A robot's gripper bolts to this disc, which is itself carried by the last reducer.

Datum: the reducer carrier's face and axis; angles seen from the front.

- Carrier: 100 mm socket, 10 mm deep, whose floor takes the disc; twelve M10 threads on 84 mm, from 15° in steps of 30°; 8 mm dowel at radius 22, 60°.
- Tool face: 20 mm ahead of the datum. Six M10 threads on 125 mm, from 30° in steps of 60°, and a 10 mm dowel hole at 120°, to ISO 9409-1-125-6-M10.
- A cover, 105.8 mm across and 7 mm high at its boss, hides the carrier's screws. One central M6 holds it, and it may not pass the tool face.
- A gauge reads zero from a flat 75 mm from the axis, at 180°. An M5 × 8 cap screw sits in this flat, 8 mm ahead of the datum.
- Grease leaves the carrier's 20 mm bore through the disc, under the cover.
- 130 kg, 300 mm beyond the tool face; twist 2,060 N m in an emergency stop.
- 400 a year.

The disc is turned from C45 bar on both sides, then drilled, milled and blackened. Steel gives the tool's M10 threads strength for repeated changes.

Its spigot is 99.96 mm across and seats on the socket's floor; the rim stays 0.5 mm off the carrier, so only one pair of faces locates it.

All twelve M10 go in from the front. Friction passes 12 × 38 kN × 0.15 × 0.042 m = 2,870 N m, above the 2,060 asked. Their heads sink into the floor of a recess 106 mm across and 7 mm deep, which just holds the cover.

The outside is 160 mm, which leaves 12.5 mm of metal outside the tool threads. These run right through the 19.5 mm rim.

A milled notch, 5 mm deep and 20 mm wide, gives the gauge its flat. A shallow well behind the disc leads grease to an M10 × 1 port 14 mm off centre, beside the cover's screw. The carrier's dowel enters a slot, because the spigot already centres the disc.

CAD program (CadQuery, mm):

```python
"""Tool flange. Its axis is X, and the tool face looks toward -X. The carrier's face, the brief's datum, lies at x = -240; seen from the front, 0° points to +Y and 90° to -Z."""

import math
import cadquery as cq

FLANGE_REACH = 260
LEAD = 0.8  # lead-in chamfer of seats, spigots and shaft ends
PILOT_PLAY = 0.04  # comes off the spigot
SLOT_PLAY, SLOT_ROOM = 0.03, 1  # of a dowel in its slot: across, and at each end
PITCH = {5: 0.8, 6: 1}
TAP_DRILL = {5: 4.2, 6: 5}
CLEARANCE = {10: 11}
COUNTERBORE = {10: 18}
DRILL_POINT = 118
SMALL_PLUG = (10, 1, 8)  # thread, pitch, length


def left(y, x=0, z=0):
    return cq.Plane(origin=(x, y, z), xDir=(1, 0, 0), normal=(0, -1, 0))


def rear(x, y=0, z=0):
    return cq.Plane(origin=(x, y, z), xDir=(0, 1, 0), normal=(1, 0, 0))


def front(x, y=0, z=0):
    return cq.Plane(origin=(x, y, z), xDir=(0, 1, 0), normal=(-1, 0, 0))


def polar(radius, angle):
    return radius * math.cos(math.radians(angle)), radius * math.sin(math.radians(angle))


def ring(circle, count, start=0):
    return [polar(circle / 2, start + k * 360 / count) for k in range(count)]


def tapped(face, size, length):
    """A blind tapped hole, with its drill point, to be cut from a face."""
    radius, depth = TAP_DRILL[size] / 2, length + 3 * PITCH[size]
    tip = depth + radius / math.tan(math.radians(DRILL_POINT / 2))
    hole = (
        cq.Workplane("XZ")
        .polyline([(0, 0), (size / 2, 0), (size / 2, -length), (radius, -length), (radius, -depth), (0, -tip)])
        .close()
        .revolve(360, (0, 0, 0), (0, 1, 0))
    )
    return cq.Workplane(obj=hole.val().moved(cq.Location(face)))


FLANGE_SPIGOT = (100, 10)
J6_FACE = -240
FLANGE = 160
FLANGE_RECESS = (106, 5)
FLANGE_COVER = 2  # the floor of the recess is a cover over the flange's screws
FLANGE_FLOOR = FLANGE_RECESS[1] + FLANGE_COVER - FLANGE_REACH
FLANGE_NOTCH = left(-75, -248)
FLANGE_WELL = (30, 2)  # a shallow well leads to the grease port from the bore of the sixth carrier
DOWEL_SIZE, DOWEL_LENGTH, DOWEL_RADIUS, DOWEL_ANGLE = 8, 20, 22, 60
FLANGE_PILOT, FLANGE_BACK = (FLANGE_SPIGOT[0] - PILOT_PLAY) / 2, J6_FACE + FLANGE_SPIGOT[1]
FLANGE_SECTION = [  # (x, radius)
    (FLANGE_FLOOR, 0),
    (FLANGE_FLOOR, FLANGE_RECESS[0] / 2),
    (-FLANGE_REACH, FLANGE_RECESS[0] / 2),
    (-FLANGE_REACH, FLANGE / 2 - 1.5),
    (-FLANGE_REACH + 1.5, FLANGE / 2),
    (J6_FACE - 1.5, FLANGE / 2),
    (J6_FACE - 0.5, FLANGE / 2 - 1.5),
    (J6_FACE - 0.5, FLANGE_PILOT),
    (FLANGE_BACK - LEAD, FLANGE_PILOT),
    (FLANGE_BACK, FLANGE_PILOT - LEAD),
    (FLANGE_BACK, 0),
]

part = cq.Workplane("XY").polyline(FLANGE_SECTION).close().revolve(360, (0, 0, 0), (1, 0, 0))

# notch
part = part.cut(cq.Workplane(FLANGE_NOTCH).rect(50, 20).extrude(8))

# threads and dowel hole of ISO 9409-1-125-6-M10
part = (
    part.copyWorkplane(cq.Workplane(front(-FLANGE_REACH)))
    .pushPoints(ring(125, 6, 30) + [polar(62.5, 120)])
    .hole(10)
)

# screw holes
part = (
    part.copyWorkplane(cq.Workplane(front(FLANGE_FLOOR)))
    .pushPoints(ring(84, 12, 15))
    .cboreHole(CLEARANCE[10], COUNTERBORE[10], 10.5)
)

# cover thread
part = part.cut(tapped(front(FLANGE_FLOOR), 6, 10))

# carrier dowel: its slot points at the spigot that locates the piece
slot_width = DOWEL_SIZE + SLOT_PLAY
part = (
    part.copyWorkplane(cq.Workplane(rear(FLANGE_BACK)))
    .pushPoints([polar(DOWEL_RADIUS, -DOWEL_ANGLE)])
    .slot2D(2 * SLOT_ROOM + slot_width, slot_width, -DOWEL_ANGLE)
    .cutBlind(-(DOWEL_LENGTH / 2 + 3))
)

# notch thread
part = part.cut(tapped(FLANGE_NOTCH, 5, 11))

# grease well
part = (
    part.copyWorkplane(cq.Workplane(rear(FLANGE_BACK)))
    .circle(FLANGE_WELL[0] / 2)
    .cutBlind(-FLANGE_WELL[1])
)

# J6 grease way, under the cover
size, pitch, length = SMALL_PLUG
part = (
    part.copyWorkplane(cq.Workplane(front(FLANGE_FLOOR)))
    .pushPoints([(-14, 0)])
    .cboreHole(size - pitch, size, length + 3)
)

result = part
```
